In the dock of a robot vacuum, a 1.1 kg suction motor stands upright and runs at 30,000 rpm; this part carries its lower end and keeps its vibration out of the plastic housing. Measured up from the housing's floor, a round upstand of 44 mm bore, with a 1 mm fillet round the inside of its foot, rises 7.4 mm, the motor's end boss (30 mm across, 7 mm long) has its underside at 5 mm, and the motor widens above 12 mm. The part bears the motor's weight of 11 N and about 550 N when the packed dock is dropped (50 g), in warm, dusty exhaust air; 60,000 are needed a year.

The part has to be soft in every direction and keep the motor centred, so it is a rubber cup. EPDM stands the warm air, and compression moulding suits a small, thick ring.

The outside is 44 mm, to fill the upstand. A sharp lower edge would land on the 1 mm fillet at the upstand's foot, which could hold the cup, and the motor with it, up to 1 mm too high. So that edge has a chamfer of 1.2 mm at 45°, which clears the fillet and lets the cup lie flat on the floor. The cup is 30 mm at its mouth and 29.8 mm at its floor, so it grips the boss over 6 mm of depth. Its floor is 5 mm thick, which sets the motor's height.

A 16 mm hole leaves a bearing ring of π/4 × (30² − 16²) = 506 mm². Under the weight alone that carries 0.02 MPa; in the drop it would see 1.1 MPa. The rim stops at 11 mm, 1 mm under the motor's shoulder. In normal running the two don't touch, but in a hard drop the shoulder lands on the rim and shares the load.

The part in CadQuery (millimetres):

```python
"""Blower mount."""

import cadquery as cq

# the lower edge is chamfered to clear the fillet at the upstand's foot
result = (
    cq.Workplane("XZ")
    .polyline([(8, 0), (20.8, 0), (22, 1.2), (22.1, 11), (15, 11), (14.9, 5), (8, 5)])
    .close()
    .revolve(360, (0, 0, 0), (0, 1, 0))
)
```
